When a squat rack is folded up, a removable pin locks one arm to its upright, so that a child pulling on the frame can't bring it down. There is one a rack, 3,000 a year.

Going inward from the arm's outer face:

- 0 to 6 mm: the arm, with a slot 23 mm wide.
- 6 to 49 mm: open gap.
- 49 to 125 mm: the upright, a 76.2 mm tube with 3 mm walls and 17 mm holes.

The slot's centre and the holes' axis are 7.2 mm apart across the slot, and the pin must still pass straight through. The pull puts about 700 N across the pin at the arm. A standard 3.2 mm R-clip keeps it in. It is handled by touch, in damp garages, and must not slip right through.

The offset limits the diameter. Slot and hole together leave 20 mm minus the pin's diameter for 7.2 mm of misalignment, so 12.8 mm is the most that passes. I take 12 mm rod.

It has to span the gap: 700 N on a 47.6 mm lever to the tube's wall is 33 N m, or about 196 N/mm² in a 12 mm pin. A 10 mm one would see about 340, too close to the limit of S355.

The straight part is 145 mm long. That passes the 125 mm stack and puts the 3.7 mm clip hole, 10 mm from the tip, nearly 10 mm clear of the upright. The other end bends through 60° at 25 mm radius into a 40 mm grip, which also stops the pin going through. Both ends are chamfered by 1.5 mm. It is cut, cross drilled, bent and zinc plated.

The model, in CadQuery:

```python
"""Lock pin."""

import math

import cadquery as cq

LOCK_D, LOCK_L, LOCK_GRIP, LOCK_R, LOCK_ANGLE, LOCK_CHAMFER = 12, 145, 40, 25, 60, 1.5
CLIP_HOLE = 3.7
CLIP_AT = 10

angle = math.radians(LOCK_ANGLE)
path = (
    cq.Workplane("XY")
    .lineTo(LOCK_L, 0)
    .tangentArcPoint((LOCK_R * math.sin(angle), LOCK_R * (1 - math.cos(angle))))
    .polarLine(LOCK_GRIP, LOCK_ANGLE)
)

pin = (
    cq.Workplane("YZ")
    .circle(LOCK_D / 2)
    .sweep(path)
    .faces("%PLANE")
    .edges()
    .chamfer(LOCK_CHAMFER)
)

clip_hole = (
    cq.Workplane("XZ", origin=(CLIP_AT, 0, 0))
    .circle(CLIP_HOLE / 2)
    .extrude(LOCK_D, both=True)
)

result = pin.cut(clip_hole)
```
